In a breaker's mechanism, a hook made of two plates swings through 40° on a cross axle. It has to stay in the middle between two side plates, and this part keeps it there, one on each side.

The axle is 9.94 mm in diameter between the side plates. It takes the closing blow, so it must remain plain there: no grooves, no cross holes. From the middle of the mechanism, the hook's outer face is at 7.5 mm and the side plate's inner face at 36. The hook must turn freely, with a few tenths of a millimetre of side play. Sideways forces are slight. The axle goes in first and these parts are slid on from its ends before the second side plate is fitted. The mechanism is greased once for life. Make 6,000 a year.

With a plain axle, nothing can be clipped to it, so the hook is located by filling the space beside it with a loose sleeve.

The space from hook to side plate is 36 − 7.5 = 28.5 mm. The sleeve is 28.2 mm long, which leaves 0.3 mm of play on each side. Its bore of 10.2 mm slides easily over the 9.94 mm axle. The outside is 13.5 mm, a wall of 1.65 mm: stiff enough to turn and handle, with a face wide enough to bear on the hook.

It is turned from free-cutting steel bar, because the length is the one size that matters and a lathe faces both ends true. Zinc plating protects it. Chamfers of 0.3 mm on the outer edges keep burrs away from the hook and the side plate.

The part in CadQuery (millimetres):

```python
"""Hook spacer. x = 0 is its end at the hook, 7.7 from the middle of the mechanism; it runs outward along the axle."""

import cadquery as cq

END_PLAY = 0.2
PLATE_IN = 36
OUTER_X, OUTER_T = 3.5, 4  # a hook plate's inner face, from the middle of the mechanism, and its thickness
KNUCKLE = OUTER_X + OUTER_T + END_PLAY
HOOK_AXLE_D = 10
HOOK_SPACER = (KNUCKLE, PLATE_IN - 0.1)


def ring(outside, bore, length, edge=0.3):
    return (
        cq.Workplane("YZ")
        .circle(outside / 2)
        .extrude(length)
        .edges("%CIRCLE")
        .chamfer(edge)
        .faces(">X")
        .workplane()
        .hole(bore)
    )


def spacer(d, start, end):
    """A sleeve that keeps a lever in its place on a plain axle of diameter d."""
    return ring(d + 3.5, d + 0.2, end - start)


result = spacer(HOOK_AXLE_D, *HOOK_SPACER)
```
